On a tilting welding head, a fixed point is needed where the lug of a current-collecting brush and the welder's M6 lug are bolted together, 116 A rms, without touching the steel head. It rests inside a corner of the head on two insulating bushes 14 mm across, one under the top and one on the rear wall; from the corner where those two seating planes meet, the top's M4 screw is 16 mm forward and the wall's M4 screw 18 mm down, and the wall itself ends 29 mm down, 1.5 mm behind the seating plane. The lugs are 14 mm wide, a socket 16 mm across must turn on the nut from behind, and the cable is tugged in daily use; 2,000 are needed a year.

Both lugs go on one M6 bolt, one on each face of a hanging tab, so the current only crosses the strip's thickness. Under a 14 mm lug that is about 120 mm², or 1 A/mm². The strip's section is therefore set by handling: 16 x 3 mm copper, a little wider than the lugs, and tinned to keep the contact faces clean.

The 6.5 mm hole lies 39 mm below the corner, 10 mm past the wall's end. A 16 mm socket then clears the wall by 2 mm.

One fold brings the strip onto both bushes. The screw in the top keeps the tab from turning round the wall's screw when the bolt is tightened or the cable is pulled. The strip is laser cut and bent, with a rounded upper end and 1.5 mm corners at the tab.

The model, in CadQuery:

```python
"""Return terminal, as fitted: y runs rearward and z upward from the head's tilt axis; the corner of the two seating planes is at y = 58, z = 12."""

import cadquery as cq

SHEET = 2.5
CLEAR = {3: 3.4, 4: 4.5, 5: 5.5, 6: 6.6}
HEAD_L = 124
HEAD_TOP = 16
BUSH_T = 1.5
TERMINAL_SCREW_Y = 42
TERMINAL_SCREW_Z = -6
STRIP_W, STRIP_T, STRIP_R, TAB_Z, TAB_END, TAB_HOLE = 16, 3, 3, -27, -35, 6.5  # a 16 mm socket on the tab clears the wall by 2
STRIP_TOP, STRIP_BACK = HEAD_TOP - SHEET - BUSH_T, HEAD_L / 2 - SHEET - BUSH_T

y, z = STRIP_BACK - STRIP_T - STRIP_R, STRIP_TOP - STRIP_T - STRIP_R

# The bent strip, drawn from the side
strip = (
    cq.Workplane("YZ")
    .moveTo(TERMINAL_SCREW_Y, STRIP_TOP - STRIP_T)
    .lineTo(y, STRIP_TOP - STRIP_T)
    .tangentArcPoint((STRIP_BACK - STRIP_T, z), relative=False)
    .lineTo(STRIP_BACK - STRIP_T, TAB_END)
    .lineTo(STRIP_BACK, TAB_END)
    .lineTo(STRIP_BACK, z)
    .tangentArcPoint((y, STRIP_TOP), relative=False)
    .lineTo(TERMINAL_SCREW_Y, STRIP_TOP)
    .close()
    .extrude(STRIP_W / 2, both=True)
)

# Its round end
strip = strip.union(
    cq.Workplane("XY", origin=(0, TERMINAL_SCREW_Y, STRIP_TOP - STRIP_T))
    .circle(STRIP_W / 2)
    .extrude(STRIP_T)
)

strip = strip.faces("<Z").edges("|Y").fillet(1.5)

strip = (
    strip.copyWorkplane(cq.Workplane("XY", origin=(0, TERMINAL_SCREW_Y, STRIP_TOP)))
    .hole(CLEAR[4], STRIP_T)
    .copyWorkplane(cq.Workplane("ZX", origin=(0, STRIP_BACK, TERMINAL_SCREW_Z)))
    .hole(CLEAR[4], STRIP_T)
    .copyWorkplane(cq.Workplane("ZX", origin=(0, STRIP_BACK, TAB_Z)))
    .hole(TAB_HOLE, STRIP_T)  # M6: the brush's lug lies in front of the tab, the welder's behind it
)

result = strip
```
